Close the torso of a small toy robot from behind. The front half is laid down with neck, arms, legs and a soft chest panel in it, and your piece clamps them all. Datum: the seam, y backwards; x from the centre, z from the ground, mm.

The front half's outline at the seam is 39 wide just above the hem, z 37, 35 over the arms' sockets and about 28 above them. Its 4 mm screw bosses reach y 1.6 at (±11.6, 44) and y 4.6 at (0, 57.6), for 2 × 6 tapping screws. Round the lower two, silicone sleeves, 6.6 across, end at y 0.3 and need clamping. The upper one crosses a neck post 12.8 across, axis at y -2.5, that must be forced forwards into its seat; the post's foot, 12.3 across, ends at z 32.5. Two chest pads at x ±7.8, z 51 to 58, end at y -6.3 and need backing. Arms turn at z 54 in 6.1 mm waists, with flanges 11.6 across inside x 12.4 and roots 9.8 across outside x 14.8; thigh pegs, 4.4 wide, reach y 4.6 at x ±13.1. Pulls: 70 N. Volume: 100,000 yearly.

Three screws have to clamp six soft or loose parts, so the inside of this piece matters more than its plain back. It is an ABS moulding, 1.5 mm thick, drawn backwards.

Two 6.8 mm tubes end on the seam. They take the front bosses in sockets 1.6 mm deep and squeeze the chest's sleeves by 0.3 mm. The upper tube starts at y 3.2 and is hollowed to the neck's round, so it ends in a saddle: tightening that screw presses the post into the front half. The collar on this side has 0.1 mm of clearance round the post, so it does not fight the saddle.

Two blades, 1.3 mm thick at the root, reach forwards past the neck to y -6.6 and press the chest pads by 0.3 mm. Half bores and pockets complete the arms' bearings, slots close round the thigh pegs, and a rib holds the neck's foot. The screw heads sink into 4.4 mm wells.

CAD program (build123d, mm):

```python
"""Rear armour. Its back is shallower than the front half."""

import math
from functools import cache
from build123d import *

WALL = 1.5
DRAFT, ROUND_DRAFT = 0.6, 0.9
PLAY = 0.1
LEAD = 0.4
CLEAR_D = 2.3
BOSS_D = 4
WELL_D = 4.4
TUBE_D = 6.8
SPIGOT = 1.6
FIN = 1.3
SHOULDER_Z, ARM_ROOT_D = 54, 9.8
ARM_SEAT, ARM_WAIST_END, ARM_WAIST_D, ARM_FLANGE_D, ARM_FLANGE_T = 12.4, 14.8, 6.1, 11.6, 3.2
ARM_PLAY = 0.15
NECK_Y, NECK_D = -1, 13
NECK_BOTTOM, NECK_CRADLE = 32.5, (33, 35)
NECK_FLANGE_Z = 65.6
BODY_SEAM = 1.5
TRUNK = [(26, 18.2, 8.6), (32, 19.2, 11.6), (36, 19.6, 13.2), (39.5, 19.2, 13.6), (44, 17.2, 13.5), (49, 15.6, 13), (55, 14.6, 12.2), (59.5, 14.2, 11.3), (64, 13.8, 10.1)]
BACK_DEPTH = 0.88
CROTCH, HEM, TRUNK_TOP = (8.6, 28.6), (18.2, 37.2), 61.7
CROTCH_R, GROIN_R, HEM_CORNER_R, HEM_R, SHOULDER_R = 3.6, 1.2, 4, 1, 3.2
TRUNK_TAPER = 4
CHEST_WINDOW = [(4.4, 36.5), (8, 46.4), (12.2, 49.3), (12.2, 56.3), (7.2, 58.8), (5.6, 57.3)]
BREASTPLATE = [(4.3, 31.2), (6.9, 35.2), (6.6, 36.8), (10.4, 38.9), (13.4, 38.9), (14.7, 40.4), (13, 45), (12.6, 47.6), (13.5, 49), (13.3, 59), (12.6, 65)]
BACKPLATE = [(6, 40), (11, 48.6), (13.5, 49.6), *BREASTPLATE[-2:]]
COLLAR = [(56.5, 9.5, 12.7), (63.5, 8.6, 13.4)]  # rows as the trunk's
COLLAR_BOTTOM, COLLAR_TOP, COLLAR_TAPER = 57.3, 62.8, 3
COLLAR_BACK = 0.55
NECKLINE, NECKLINE_R = [(5.2, 59.9), (9, 64.5), (9, 72)], 4.5
PLATE_RISE = 0.6
EDGE_R = 0.45
CHEST_WINDOW_R = 0.9
SOCKET_X, SOCKET_R, SOCKET = 17.5, 1, [(10.5, 9.2, 7.4), (14.5, 7.6, 6.9), (17.8, 6.9, 6.6)]  # x, half depth, half height
TORSO_SCREW, NECK_SCREW_Z, NECK_BOSS_END = (11.6, 44), 57.6, 3.2
CHEST_PAD, CHEST_BACK, CHEST_SQUEEZE = (7.8, 51, 58.2), -6.3, 0.3  # x, bottom, top
HIP_X = 13.1
PEG_W = 4.4
PEG_L = 9.2


def front_plane(y=0):
    return Plane((0, y, 0), x_dir=(1, 0, 0), z_dir=(0, -1, 0))


def both_sides(half):
    return [*half, *((-x, z) for x, z in reversed(half))]


def outline(points, radius=0, grow=0):
    with BuildSketch() as sketch:
        turn = sum(a[0] * b[1] - a[1] * b[0] for a, b in zip(points, [*points[1:], points[0]]))
        Polygon(*(points if turn > 0 else points[::-1]), align=None)
        if grow:
            offset(amount=grow, kind=Kind.INTERSECTION)
        if radius:
            fillet(sketch.vertices(), radius)
    return sketch.face()


def rect(x0, x1, z0, z1, radius=0):
    return outline([(x0, z0), (x1, z0), (x1, z1), (x0, z1)], radius)


def tapered(face, height, draft):
    solid = Solid.extrude(face, (0, 0, height))
    return solid.draft(solid.faces().sort_by(Axis.Z)[1:-1], Plane.XY, draft) if draft else solid


def drawn(face, y0, y1, draft=DRAFT):
    """An outline (x, z) at y0, drawn along y to y1 and narrowing by the draft."""
    solid = tapered(face, abs(y1 - y0), draft)
    return front_plane(y0) * (solid if y1 < y0 else solid.mirror(Plane.XY))


def raised(face, z0, z1, draft=1):
    """An outline (x, y) at z0, drawn along z to z1 and narrowing by the draft."""
    solid = tapered(face, abs(z1 - z0), draft)
    return Pos(0, 0, z0) * (solid if z1 > z0 else solid.mirror(Plane.XY))


def cone(start, end, d, draft, lead=0):
    """A round of diameter d at its start, which widens towards its end by the draft (or narrows, if that is negative).
    Its start may have a lead-in: positive for the funnel of a hole, negative for the chamfer of a peg."""
    way, slope = Vector(end) - Vector(start), math.tan(math.radians(draft))
    plane, far = Plane(start, z_dir=way), d / 2 + way.length * slope
    if lead:
        return plane * turned([(0, 0), (d / 2 + lead, 0), (d / 2 + abs(lead) * slope, abs(lead)), (far, way.length), (0, way.length)]).solid()
    return Solid.make_cone(d / 2, far, way.length, plane) if draft else Solid.make_cylinder(d / 2, way.length, plane)


def rod(x, z, d, y0, y1, draft=ROUND_DRAFT, lead=0):
    return cone((x, y0, z), (x, y1, z), d, draft, lead)


def pillar(x, y, d, z0, z1, draft=1, lead=0):
    return cone((x, y, z0), (x, y, z1), d, draft, lead)


def flare(face, y, way):
    """The lead-in of a slot whose mouth lies at y."""
    with BuildSketch() as mouth:
        add(face)
        offset(amount=LEAD, kind=Kind.INTERSECTION)
    return drawn(mouth.face(), y, y + way * (LEAD + PLAY), 45)


def block(x0, x1, y0, y1, z0, z1):
    return Solid.make_box(abs(x1 - x0), abs(y1 - y0), abs(z1 - z0), Plane((min(x0, x1), min(y0, y1), min(z0, z1))))


def pair(*shapes):
    return [s for shape in shapes for s in (shape, shape.mirror(Plane.YZ))]


def common(shape, *others):
    with BuildPart() as result:
        add(shape)
        for other in others:
            add(other, mode=Mode.INTERSECT)
    return result.part


def less(shape, *others):
    with BuildPart() as result:
        add(shape)
        add(others, mode=Mode.SUBTRACT)
    return result.part


def arch(half, rise, fullness, lean):
    """A full curve from +half over rise to -half, whose sides lean in for draft and run on below the base."""
    points = []
    for angle in range(0, 91, 15):
        c, s = math.cos(math.radians(angle)), math.sin(math.radians(angle))
        r = (abs(c) ** fullness + s ** fullness) ** (-1 / fullness)
        points.append((r * c * (half - lean * r * s * rise), r * s * rise))
    points = [(half + 3 * lean, -3), *points]
    return [*points, *((-u, v) for u, v in points[-2::-1])]


def closed_curve(points):
    curve = Edge.make_spline([Vector(p) for p in points], parameters=list(range(len(points))))
    return Face(Wire([curve, Edge.make_line(points[-1], points[0])]))


def lofted(sections, ruled=False):
    with BuildPart() as body:
        loft(sections, ruled=ruled)
    return body.part


def turned(points, axis=Axis.Z):
    """An outline in the plane XZ, revolved."""
    with BuildPart() as body:
        revolve(Plane.XZ * outline(points), axis)
    return body.part


def screw_tube(x, z, y, end, d=TUBE_D):
    """The rear half of a screwed joint: a tube that takes the front boss's spigot, and the holes through it."""
    seat = y + SPIGOT + WALL
    holes = [rod(x, z, BOSS_D + 3 * PLAY, y, y + SPIGOT, -2, LEAD), rod(x, z, CLEAR_D, y, seat + 1, 0), rod(x, z, d - TUBE_D + WELL_D, seat, end + 2)]
    return rod(x, z, d, y, end), holes


def neck_hole(seam, z0, z1, way, d=NECK_D):
    """The neck's hole in the shell that lies on that side of a seam: round, and open straight towards the seam."""
    r, y = d / 2 + PLAY, NECK_Y
    hole = pillar(0, y, 2 * r, z0, z1, 0)
    if (y - seam) * way > 0:
        hole = hole.fuse(raised(outline(both_sides([(r + 0.2, seam - 2 * way), (r - 0.01, y + 0.2 * way)])), z0, z1, 0))
    return hole


def neck_width(z):
    return NECK_D - 2 * (NECK_FLANGE_Z - z) * math.tan(math.radians(DRAFT))


@cache
def trunk(inset=0, depth=1):
    return lofted([closed_curve([(x, -d, z) for x, d in arch(half - inset, deep * depth - inset, 3, 0.04)]) for z, half, deep in TRUNK])


@cache
def trunk_limits(inset=0):
    """The torso's outline from the front: crotch, hem and shoulder line."""
    groin, (x, z) = CROTCH[0], HEM
    with BuildSketch() as limits:
        add(outline(both_sides([CROTCH, (groin, z), HEM, (x + 6, z + 6), (x + 6, TRUNK_TOP)]), grow=-inset))
        corners = limits.vertices().filter_by(lambda v: abs(v.X) < x + 1)
        fillet([v for v in corners if v.Y < z - 2], CROTCH_R - inset)
        fillet([v for v in corners if v.Y > z - 2 and abs(v.X) < groin + 1], GROIN_R + inset)
        fillet([v for v in corners if abs(v.X) > groin + 1], HEM_CORNER_R - inset)
    return drawn(limits.face(), 0, -16, TRUNK_TAPER)


def main_skin(part):
    return part.faces().filter_by(GeomType.BSPLINE).sort_by(SortBy.AREA)[-1]


def skin_rim(part):
    """Its edges, but for those on the seam."""
    return main_skin(part).edges().filter_by(lambda edge: edge.center().Y < -PLAY)


@cache
def torso(inset=0, depth=1):
    """One half, with round shoulders and a soft hem."""
    with BuildPart() as body:
        add(common(trunk(inset, depth), trunk_limits(inset)))
        fillet(skin_rim(body).sort_by(Axis.Z)[-1], SHOULDER_R - inset)
        if inset == 0:
            fillet(skin_rim(body).filter_by(lambda edge: edge.center().Z < SHOULDER_Z), HEM_R)
    return body.part


def neckline(lower=0):
    """The scoop in front of the neck, which deepens towards the front."""
    return Pos(0, 0, -lower) * drawn(outline(both_sides(NECKLINE), NECKLINE_R), -15, 1, COLLAR_TAPER)


def collar(front):
    depth = 1 if front else COLLAR_BACK
    with BuildPart() as band:
        add(lofted([closed_curve([(x, -d, z) for x, d in arch(half, deep * depth, 2.6, 0.04)]) for z, half, deep in COLLAR]))
        add(drawn(rect(-15, 15, COLLAR_BOTTOM, COLLAR_TOP), 0, -16, COLLAR_TAPER), mode=Mode.INTERSECT)
        if front:
            add(neckline(), mode=Mode.SUBTRACT)
        fillet(skin_rim(band), EDGE_R)
    return band.part


def armour_plate(front):
    """The raised plate that runs up over the shoulders, with round edges."""
    with BuildPart() as plate:
        add(common(torso(-PLATE_RISE, 1 if front else BACK_DEPTH), drawn(outline(both_sides(BREASTPLATE if front else BACKPLATE), 1), 0, -16, 1)))
        skin = plate.faces().filter_by(lambda face: face.geom_type == GeomType.BSPLINE or face.normal_at().Z > 0.99)
        edges = [edge for face in skin for edge in face.edges() if edge.center().Y < -PLAY]
        fillet([edge for edge in edges if edges.count(edge) == 1], EDGE_R)
        if front:
            add(chest_window(), mode=Mode.SUBTRACT)
            fillet(main_skin(plate).inner_wires()[0].edges(), EDGE_R)
    return plate.part


def socket():
    """The ring round a shoulder."""
    rings = [Face(Wire(Edge.make_ellipse(deep, high, Plane((x, 0, SHOULDER_Z), x_dir=(0, 1, 0), z_dir=(1, 0, 0))))) for x, deep, high in SOCKET]
    with BuildPart() as ring:
        add(common(lofted(rings), drawn(rect(0, SOCKET_X, 40, 70), 0, -12, 1.5)))
        fillet(ring.faces().sort_by(Axis.X)[-1].edges().filter_by(GeomType.LINE, reverse=True), SOCKET_R)
    return ring.part


def peg_top():
    """Height of the armour's floor over a hip, at the seam."""
    return HEM[1] + WALL


def shoulder_round(x0, x1, d):
    return cone((x0, 0, SHOULDER_Z), (x1, 0, SHOULDER_Z), d, 0)


def armour_notches():
    """The bores for the arms' waists, and the slots for the thighs' pegs."""
    bore = shoulder_round(ARM_SEAT - 1, SOCKET_X, ARM_WAIST_D + 2 * ARM_PLAY).fuse(shoulder_round(ARM_WAIST_END, SOCKET_X + 1, ARM_ROOT_D + 2 * ARM_PLAY))
    slot = rect(HIP_X - PEG_W / 2 - PLAY, HIP_X + PEG_W / 2 + PLAY, 36, peg_top() + 1)
    return pair(bore, drawn(slot, 1, -PEG_L / 2 - PLAY, 1), flare(slot, 0, -1))


def neck_seat(z0, z1, way):
    """The neck's hole in the half that lies on that side of the seam. The front half has no play: the neck's screw presses the post into it."""
    return Pos(0, -BODY_SEAM) * neck_hole(BODY_SEAM, z0, z1, way, neck_width((z0 + z1) / 2) - (2 * PLAY if way < 0 else 0))


def neck_cradle(way):
    """The rib that holds the foot of the neck."""
    low, high = NECK_CRADLE
    return less(drawn(rect(-9, 9, low, high), 14 * way, 0), neck_seat(low - 1, high + 1, way))


def armour_shell(front, ribs, holes):
    """Its hollow spares the arms' seats and these ribs."""
    depth = 1 if front else BACK_DEPTH
    with BuildPart() as shell:
        add([torso(0, depth), *pair(socket())])
        if front:
            add(chest_window(-2), mode=Mode.SUBTRACT)
        add(armour_plate(front))
        if front:
            add(neckline(2 * PLAY), mode=Mode.SUBTRACT)
        add(collar(front))
        seat = drawn(rect(ARM_SEAT - 0.06, SOCKET_X, SHOULDER_Z - ARM_FLANGE_D / 2 - 0.4, 70), -12.5, 0)
        pockets = pair(shoulder_round(ARM_SEAT - ARM_FLANGE_T, ARM_SEAT, ARM_FLANGE_D + 2 * ARM_PLAY))
        add(less(torso(WALL, depth), *pair(seat), *ribs).fuse(*armour_notches(), *pockets, *holes), mode=Mode.SUBTRACT)
    return shell.part


def chest_window(draft=DRAFT):
    return drawn(outline(both_sides(CHEST_WINDOW), CHEST_WINDOW_R), -16, -3, draft)


inside, (x, bottom, top) = torso(WALL / 2, BACK_DEPTH).mirror(Plane.XZ), CHEST_PAD
side, side_holes = screw_tube(*TORSO_SCREW, 0, 16)
upper, upper_holes = screw_tube(0, NECK_SCREW_Z, NECK_BOSS_END, 16)
post = pillar(0, NECK_Y - BODY_SEAM, NECK_D - 0.06, NECK_FLANGE_Z, NECK_BOTTOM, -DRAFT)
blade = drawn(rect(x - FIN / 2, x + FIN / 2, bottom, top), 12, CHEST_BACK - CHEST_SQUEEZE)
with BuildPart() as armour:
    add(armour_shell(False, [rib.mirror(Plane.XZ) for rib in (*pair(side, blade), neck_cradle(1))], [neck_seat(58, 64, 1).mirror(Plane.XZ)]).mirror(Plane.XZ))
    # The upper tube ends in a saddle that presses on the neck; two blades back the chest
    add([less(common(upper, inside), post), *pair(common(blade, block(0, 10, -8, 0, 50, 59)))])
    add([*pair(*side_holes), *upper_holes], mode=Mode.SUBTRACT)

result = armour.part
```
